Background: a vertical slide is weight-balanced by air. A cylinder fixed in the slide moves up and down round a piston that hangs still on a rod.

What the piston has to do:
- Run in a honed stainless tube, bore 16 H7, at up to 250 mm/s over a stroke of about 410 mm.
- Hold 0.28 MPa on its rod side, up to 0.35 MPa with a heavy probe. The load is about 60 N along the rod.
- Screw on to a 6 mm rod with an M6 thread 10 mm long.
- Add no stick-slip, because the slide is positioned to a micron.
- Leak no more than 10 litres of free air a minute when centred.
- Work dry: the air is filtered and carries no oil.
- Be no longer than 30 mm.

Quantity: 200 a year.

Any rubbing seal would stick at reversal, so this piston seals by clearance alone. Each tube is measured at its widest, its piston is turned 0.03 to 0.04 mm smaller than that, and the two are kept together. This leaves at most 0.02 mm all round. Leakage rises with the cube of that gap. Over the 14 mm of land that remains on a 20 mm length, I calculate at most about 5 l/min at 0.28 MPa when centred, and about 7.5 l/min at 0.35 MPa; off centre it rises, so the fit has to be tested.

A piston of 15.96 mm for every tube suits only a bore at the bottom of H7. At the top, 16.018 mm, its gap is 0.029 mm and the centred leak about 16 l/min, or 23 l/min at 0.35 MPa, against the limit of 10. The model below shows the piston for a bore of 16.000 mm, at 15.965 mm; for any other tube, the measured bore is put in.

Four grooves, 1 mm wide and 0.5 mm deep, even out the pressure round the piston, so it is not pushed against one side of the bore. Both ends have a slim lead-in for entering the tube.

Brass C360 runs dry against stainless steel without seizing and turns cleanly to size. The M6 thread is blind and 11 mm deep, enough for the rod's 10 mm. A through hole would open a leak path along the thread.

The part in OpenSCAD (millimetres):

```openscad
// Piston.

$fn = 96;
eps = 0.01;

CYLINDER_BORE = 16;  // put in each tube's own, measured at its widest; 16 H7 runs up to 16.018
PISTON_L = 20;
PISTON_PLAY = 0.035;  // 0.03 to 0.04 as turned
PISTON_R = (CYLINDER_BORE - PISTON_PLAY) / 2;
PISTON_GROOVES = [for (z = [4 : 4 : PISTON_L - 1]) [PISTON_R - 0.5, z - 0.5, z + 0.5]];  // they even out the pressure round the piston: radius, from, to
PISTON_ROD = [6, 1, 11];  // tapped: size, pitch, depth
PISTON_BLANK = [[0, 0], [PISTON_R - 0.5, 0], [PISTON_R, 1], [PISTON_R, PISTON_L - 1], [PISTON_R - 0.5, PISTON_L], [0, PISTON_L]];

// A blind tapped hole, down from the origin
module tapped(size, pitch, depth) {
    r = size / 2;
    core = (size - pitch) / 2;
    drill_depth = depth + 3 * pitch;
    rotate_extrude()
        polygon([
            [0, eps], [0, -drill_depth - core * tan(20)],
            [core, -drill_depth], [core, -depth],
            [r, -depth], [r, eps]
        ]);
}

difference() {
    rotate_extrude()
        difference() {
            polygon(PISTON_BLANK);
            for (g = PISTON_GROOVES)
                translate([g[0], g[1]])
                    square([CYLINDER_BORE - g[0], g[2] - g[1]]);
        }
    translate([0, 0, PISTON_L])
        tapped(PISTON_ROD[0], PISTON_ROD[1], PISTON_ROD[2]);
}
```
